- Turns a toothed belt round at the far end from its motor.
- Datum: the underside of the plate that it hangs from; the axis points down.
- Belt: 10 wide, 2 mm pitch, teeth inward, its middle 7.5 below the datum.
- Bearings: two 625 (5 x 16 x 5), stacked from 2.5 to 12.5 below the datum. An M5 screw and an 8 mm spacer hold their inner rings.
- The idler must not drop off the bearings, and must not rub on the plate.
- Load: about 90 N from both belt runs together; 1.5 turns a second, reversing.
- Oil mist and grinding dust.
- 800 a year.

The belt's track should run true to the bearings, so I turn the idler from aluminium bar in one chucking. The track is 19 mm across and plain, and the belt's teeth run on it. It is 11 mm wide between two 1 mm flanges of 22 mm, which leaves the 10 mm belt half a millimetre a side.

The bore is 15.99 mm for a light press on the 16 mm bearings, with 1.5 mm of wall under the track. At the top a lip 1.5 mm thick narrows the bore to 14 mm. It rests on the upper bearing's outer ring, so the idler hangs there and cannot fall, while the 8 mm spacer passes through with room to spare.

The whole is 13 mm high and ends 1 mm below the plate, with the track's middle on the belt's line. A 0.3 mm lead-in helps the bearings enter from below.

The model, in CadQuery:

```python
"""Idler. It hangs on its bearings by the lip at the top, captive under its plate.

Its lower end is on z = 0 and z points up; the plate's underside, the brief's datum, is at z = 14.
"""

import cadquery as cq

EDGE = 0.3  # lead-in for the bearings
PULLEY_FACE = 11
FLANGE_T = 1
IDLER_D = 19
IDLER_FLANGE = 22
IDLER_BORE = 15.99
IDLER_LIP = 14
IDLER_LIP_T = 1.5
IDLER_H = PULLEY_FACE + 2 * FLANGE_T


idler = (
    cq.Workplane("XY")
    .circle(IDLER_FLANGE / 2)
    .extrude(FLANGE_T)
    .faces(">Z")
    .workplane()
    .circle(IDLER_D / 2)
    .extrude(PULLEY_FACE)
    .faces(">Z")
    .workplane()
    .circle(IDLER_FLANGE / 2)
    .extrude(FLANGE_T)
    .faces("<Z")
    .workplane()
    .cboreHole(IDLER_LIP, IDLER_BORE, IDLER_H - IDLER_LIP_T)
    .faces("<Z")
    .edges(cq.selectors.RadiusNthSelector(0))
    .chamfer(EDGE)
)

result = idler
```
